A small shoe is wanted to lock turned steel parts after adjustment. It lies in a 6.2 mm cross hole below a set screw and turns the screw's push sideways.

Take the screw's axis as datum. The surface to be gripped runs parallel to it, 11.0 mm away in one place and 12.4 mm in the other. The first is a ground 148 mm cylinder, the second an M120 x 2 inside thread, measured to its nominal diameter. The cross hole is not square to the screw: it slants by 10 degrees, deeper at the screw's end. The screws are M8 and M6 with 90 degree cone points, tightened to 8 and 4 N m.

The shoe must not scar the ground fit or the thread, since both are readjusted in service. One shoe has to suit both places. It sits outside the oil seals, in workshop air. Each machine takes eight, so 2,400 a year.

Brass is softer than the steel it presses on, so the shoe gives way before the ground fit or the thread does. Drawn 6 mm rod slides in the 6.2 mm hole as it comes, and sawing both ends is all the forming needed. Tumbling takes off the burrs.

The hole's slant sets the angles. A 10 degree mitre at the gripping end lies flat against the surface. The other end faces a 45 degree cone flank from a hole tilted by 10 degrees, so its mitre is 55 degrees.

Length along the axis is 10.5 mm, which reaches 10.5 x cos 10° = 10.3 mm across. The middle of the long mitre therefore stops 0.7 mm short of the screw's axis in one place and at most 2.1 mm in the other. In both, the cone meets the slope and wedges the shoe outwards.

CAD program (CadQuery, mm):

```python
"""Lock shoe. The screw's cone bears on its long mitre; the brass marks neither fit nor thread.

The origin is the middle of the gripping end, not the screw's axis. Z runs along the shoe
toward the screw, and +X is the side that lies deeper in the screw's hole.
"""

import math

import cadquery as cq

SHOE_D = 6
SHOE_L = 10.5
SHOE_ROOM = 16
SHOE_SLANT = 10

foot_rise = SHOE_D * math.tan(math.radians(SHOE_SLANT))
mitre_rise = SHOE_D * math.tan(math.radians(45 + SHOE_SLANT))

# Side view between the slanted foot and the mitre, wider than the shoe
side = (
    cq.Workplane("XZ")
    .polyline(
        [
            (-SHOE_D, -foot_rise),
            (SHOE_D, foot_rise),
            (SHOE_D, SHOE_L + mitre_rise),
            (-SHOE_D, SHOE_L - mitre_rise),
        ]
    )
    .close()
    .extrude(SHOE_D, both=True)
)

shoe = (
    cq.Workplane("XY")
    .circle(SHOE_D / 2)
    .extrude(SHOE_ROOM, both=True)
    .intersect(side)
)

result = shoe
```
